It closes the left side of a robot's battery tower and carries the charging socket. Points are (y, z) in mm: y to the rear from the slew axis, z from the floor.

- Tower's side: corners (292, 339), (292, 708), (-47, 708), (-47, 828), (509, 828), (589, 742), (589, 339).
- M5 nuts in it: (-35, 768), (170, 816), (386, 816), (167, 718), (303, 635), (303, 397), (578, 724), (578, 490), (578, 352); and in the hull, flush below: (170, 316), (422, 316).
- Cover the joint between deck and hull at z = 334 to 339, from y = -180 back.
- A lifting handle on the hull fills y = 448 to 572, z = 300 to 316. A door hinge fills z = 590 to 640 behind y = 577.
- Socket at (540, 663): 25.4 mm barrel, four M3 screws on a 27 mm square.
- The track runs below z = 280.
- Hosed daily; off for repairs. 150 a year.

Tower and hull are flush, so a flat sheet covers both. I cut it by laser from 1.2 mm S235, with no bends, and powder coat it. It goes on in a bed of sealant, and eleven M5 screws through 5.5 mm holes pull it down.

The outline follows the tower's side. Below it a skirt runs on to z = 288 and laps the deck's joint by 46 mm, so that water running down the tower drips off outside. The skirt stays 8 mm above the track.

At the rear the lifting handle is in the way. The skirt stops at y = 431, and from there back the edge is at z = 327, 11 mm above the handle. The joint is still covered there by 7 mm, and the panel comes off with the handle in place.

A notch in the rear edge clears the hinge by 3 mm. The socket gets a 26.4 mm hole and four of 3.4 mm.

The model, in build123d:

```python
"""Socket panel."""

from build123d import *

SIDES = (-1, 1)
COVER_T = 1.2
CLEAR = {3: 3.4, 4: 4.5, 5: 5.5, 6: 6.6, 8: 9, 12: 13}
EDGE_BREAK = 0.3                                # on the cut edges of the outer sheets that are too long to tumble, and are brushed at the bench
HULL_REAR = 589
STEP_Y = -180
DECK_Z = 339
TOWER_FRONT = 292
BROW_Y = -47
BROW_Z = 708
TOWER_TOP = 828
SLOPE_Y = 509
SLOPE_Z = 742
PANEL_LOW = 288
HANDLE_NOTCH = (431, 327)
PANEL_SCREWS = [(-35, 768), (170, 816), (386, 816), (167, 718), (303, 635), (303, 397), (578, 724), (578, 352)]
SKIRT_SCREWS = [(422, 316), (170, 316)]
KEEPER = (578, 490)
CHARGE_AT = (540, 663)
HINGE_ZS = (257, 615)
HINGE_L = 25
HINGE_FIN = 12
SOCKET_SIZES = {"small": (34.9, 27, 28.6, 25.4, 34), "large": (50.8, 39.7, 44.45, 41.3, 50)}


def outline(plane, *corners):
    """A closed outline on a plane. A third number rounds that corner."""
    points = [c[:2] for c in corners]
    if sum(a[0] * b[1] - a[1] * b[0] for a, b in zip(points, points[1:] + points[:1])) < 0:
        points.reverse()
    with BuildSketch(plane) as sketch:
        Polygon(*points, align=None)
        for corner in corners:
            if len(corner) > 2:
                fillet(sketch.vertices().sort_by_distance(corner[:2])[0], corner[2])
    return sketch.sketch


def window(plane, u0, v0, u1, v1, r):
    return outline(plane, (u0, v0, r), (u1, v0, r), (u1, v1, r), (u0, v1, r))


def cut_through(sketch):
    extrude(sketch, amount=500, both=True, mode=Mode.SUBTRACT)


def holes(plane, d, *spots, depth=1000):
    with Locations(plane), Locations(*spots):
        Hole(d / 2, depth)


def break_edges(flat, edge):
    """Chamfers a flat sheet's outline and windows on both faces. An edge of 0 leaves the blank as the laser cuts it."""
    if edge:
        chamfer([e for face in flat.faces().sort_by(SortBy.AREA)[-2:] for e in face.edges() if not e.is_closed], edge)


def grid(u, v, across, high):
    return [(u + i * across / 2, v + j * high / 2) for i in SIDES for j in SIDES]


TOWER_SIDE = [(TOWER_FRONT, DECK_Z), (TOWER_FRONT, BROW_Z), (BROW_Y, BROW_Z), (BROW_Y, TOWER_TOP), (SLOPE_Y, TOWER_TOP), (HULL_REAR, SLOPE_Z)]


def side_panel():
    """Notched round the rear handle, which sits on the hull."""
    y, z = HANDLE_NOTCH
    extrude(outline(Plane.YZ, *TOWER_SIDE, (HULL_REAR, z), (y, z, 3), (y, PANEL_LOW), (STEP_Y, PANEL_LOW), (STEP_Y, DECK_Z)), amount=COVER_T)
    holes(Plane.YZ, CLEAR[5], *PANEL_SCREWS, KEEPER, *SKIRT_SCREWS)


edge = EDGE_BREAK

_, bolts, _, barrel, _ = SOCKET_SIZES["small"]
with BuildPart() as panel:
    side_panel()
    cut_through(window(Plane.YZ, HULL_REAR - HINGE_FIN - 3, HINGE_ZS[1] - HINGE_L - 3, HULL_REAR + 5, HINGE_ZS[1] + HINGE_L + 3, 2))
    holes(Plane.YZ, barrel + 1, CHARGE_AT)
    holes(Plane.YZ, CLEAR[3], *grid(*CHARGE_AT, bolts, bolts))
    break_edges(panel, edge)

result = panel.part
```
